- A ring on a servo motor's shaft that gives a rubber lip seal its running track, and gives the customer's pulley a shoulder to stop against.
- Datum: the motor's mounting face. The pulley side of the ring must lie in that plane.
- Shaft: 25.01 mm journal, beginning 1 mm behind the datum. In front of it the shaft is 24 mm.
- A retaining ring on the shaft has its front face 10.8 mm behind the datum.
- The seal is made for a 30 mm track; its lip touches between 4 and 4.6 mm behind the datum.
- 3,000 rpm, dust and water jets outside.
- Pulleys are pushed on by hand or with the shaft's centre thread.
- 20,000 a year.

The lip rubs one narrow band at π × 30 mm × 50 /s = 4.7 m/s with grit about, so the track has to be hard. 100Cr6 tube is turned, hardened, and ground in the bore and on the track.

The outside is 30 mm, which the seal fixes, and leaves a 2.5 mm wall. Against the 24 mm shaft end it stands 3 mm high; between the chamfers its flat face runs from 26 to 29 mm across, so a ring 1.5 mm wide is left for the pulley to stop against.

The bore is 24.97 mm, a 0.04 mm press fit. That gives about 50 MPa of pressure; over 9 mm of contact with friction of 0.12 the sleeve holds roughly 4 kN, and the retaining ring backs it up.

Its length of 10.8 mm fills the space from the retaining ring to the mounting plane, so pressing it home sets the shoulder without a gauge. Chamfers of 0.5 mm lead it onto the journal. They are too short for the seal: the front one starts at 29 mm across, about the size of the free lip, where a 30 mm seal wants a lead-in from about 27.5 mm. The seal must therefore be pushed on over a tapered fitting sleeve that covers the ring's front edge, or the lip can be cut.

The model, in FreeCAD:

```python
"""Seal sleeve.

z = 0 is its end on the retaining ring, and +Z points to the pulley; the motor's mounting face is at z = 10.8.
The Z_ constants are measured from the mounting face.
"""

import FreeCAD as App
import Part
from FreeCAD import Vector

LEAD_IN = 0.5
FRONT_BEARING, Z_FRONT_BEARING = (25, 52, 15), -27
CLIP_T = 1.2
Z_CLIP = Z_FRONT_BEARING + FRONT_BEARING[2]
SEAL = (30, 42, 7)
SLEEVE_L, SLEEVE_GRIP = -Z_CLIP - CLIP_T, 0.03  # its hard face lies in the plane of the flange, and is the shaft's shoulder

sleeve = Part.makeCylinder(SEAL[0] / 2, SLEEVE_L)
sleeve = sleeve.cut(Part.makeCylinder((FRONT_BEARING[0] - SLEEVE_GRIP) / 2, SLEEVE_L + 2, Vector(0, 0, -1)))
sleeve = sleeve.makeChamfer(LEAD_IN, [e for e in sleeve.Edges if isinstance(e.Curve, Part.Circle)])

result = sleeve
Part.show(result)
```
